The cell in our car remote key lies plus side down, so its plus pole is reached at the rim. We need the contact that does this, soldered under the circuit board.

Datum: the cell's centre and the board's underside; rear is negative x. The cell is a CR1620, Ø16 and 2 mm thick, but may be as small as Ø15.7 x 1.8. Its base lies 2.7 below the board, and its front stays against a fixed wall. The minus face, Ø13, lies 0.7 below the board. A plated Ø1.4 hole is at (-3.65, 5.5) in the 0.8 board. The tray is open from x = -9.6 to -3.2 and y = -1.8 to 9.2.

The board comes down from above with the contact on it, onto a cell already in place. Press the rim with 0.5 to 4 N, at 15 mA, on every permitted size.

An arm behind the cell has to find the rim by itself as the board comes down. It therefore leans 45°, outward toward its lower edge, and slides onto the rim.

It is 301 stainless spring steel, 0.15 mm thick, stamped in a progressive die and plated. The arm is 2.3 mm wide and runs 8 mm across the rear of the cell, from the far edge of its foot to 1.25 mm past the centreline. The first 2.5 mm are the foot's own width; the other 5.5 mm are free and give it enough spring for the 0.3 mm spread in diameter.

At 3.1 mm along there is a knee, bent in 1.5° as it sits and 8° more when free. This preload lets the arm follow a small cell: I estimate 1.9 N on the largest and 0.56 N on the smallest. Soldered 0.1 mm too far out, it would give the smallest about 0.4 N, which is too little, so its position needs a fixture.

A 0.4 mm radius relieves the arm's root. The foot clears the minus face by 0.55 mm.

The part in FreeCAD (millimetres):

```python
"""Plus contact, drawn upside down: the origin is on the board's underside at (-6.9, 5.5) from the cell's centre, x points to the rear and z down."""

import FreeCAD as App
import Part
from FreeCAD import Vector
from math import cos, radians, sin, tan

STRIP_T, BEND_R, FOOT = 0.15, 0.6, 2.5
TAIL_X = 3.5
TAIL_L = 1.4
TAIL_W = 0.8
ARM_LEAN = 45
ARM_REACH = 3
ARM_W = 2.3
ARM_L = 8
ARM_ROOT_R = 0.4
KNEE_L = 3.1
KNEE_ANGLE = 1.5
ARM_LINE = [(0, 0), (KNEE_L, 0), (ARM_L, (ARM_L - KNEE_L) * tan(radians(KNEE_ANGLE)))]
PLUS_LINE = [(-FOOT, 0), (0, 0), (ARM_REACH * sin(radians(ARM_LEAN)), ARM_REACH * cos(radians(ARM_LEAN)))]
TAIL_LINE = [(-FOOT, 0), (-TAIL_X, 0), (-TAIL_X, -TAIL_L)]


def bent_strip(plane, line):
    """The outline of a contact's strip along a middle line of three points, with the inside radius BEND_R at its bend."""
    start, corner, end = [Vector(x, y, 0) for x, y in line]
    along_1, along_2 = (corner - start).normalize(), (end - corner).normalize()
    half_turn = along_1.getAngle(along_2) / 2
    middle_r = BEND_R + STRIP_T / 2
    outer_r = BEND_R + STRIP_T
    setback = middle_r * tan(half_turn)
    centre = corner + (along_2 - along_1).normalize() * (middle_r / cos(half_turn))

    # directions from the bend's centre to the start, middle and end of the bend
    out_1 = (corner - along_1 * setback - centre).normalize()
    out_mid = (along_1 - along_2).normalize()
    out_2 = (corner + along_2 * setback - centre).normalize()

    start_outer, start_inner = start + out_1 * (STRIP_T / 2), start - out_1 * (STRIP_T / 2)
    end_outer, end_inner = end + out_2 * (STRIP_T / 2), end - out_2 * (STRIP_T / 2)
    outer = [centre + out * outer_r for out in (out_1, out_mid, out_2)]
    inner = [centre + out * BEND_R for out in (out_2, out_mid, out_1)]
    curves = [
        Part.LineSegment(start_outer, outer[0]),
        Part.Arc(*outer),
        Part.LineSegment(outer[2], end_outer),
        Part.LineSegment(end_outer, end_inner),
        Part.LineSegment(end_inner, inner[0]),
        Part.Arc(*inner),
        Part.LineSegment(inner[2], start_inner),
        Part.LineSegment(start_inner, start_outer),
    ]
    face = Part.Face(Part.Wire([curve.toShape() for curve in curves]))
    face.Placement = plane
    return face


side = App.Placement(Vector(0, 0, STRIP_T / 2), App.Rotation(Vector(1, 0, 0), 90))
lean = radians(ARM_LEAN)
arm_offset = ARM_REACH - ARM_W
arm = App.Placement(
    Vector(arm_offset * sin(lean), FOOT / 2, STRIP_T / 2 + arm_offset * cos(lean)),
    App.Rotation(Vector(0, 1, 0), ARM_LEAN),
)

plus_strip = bent_strip(side, PLUS_LINE).translated(Vector(0, FOOT / 2, 0)).extrude(Vector(0, -FOOT, 0))
tail_strip = bent_strip(side, TAIL_LINE).translated(Vector(0, TAIL_W / 2, 0)).extrude(Vector(0, -TAIL_W, 0))
arm_strip = bent_strip(arm, [(-inward, -along) for along, inward in ARM_LINE]).extrude(
    Vector(sin(lean), 0, cos(lean)) * ARM_W
)
contact = plus_strip.multiFuse([tail_strip, arm_strip]).removeSplitter()

arm_root = arm.multVec(Vector(0, -FOOT, 0))
root_edge = min(contact.Edges, key=lambda edge: edge.CenterOfMass.distanceToPoint(arm_root))
result = contact.makeFillet(ARM_ROOT_R, [root_edge])
Part.show(result)
```
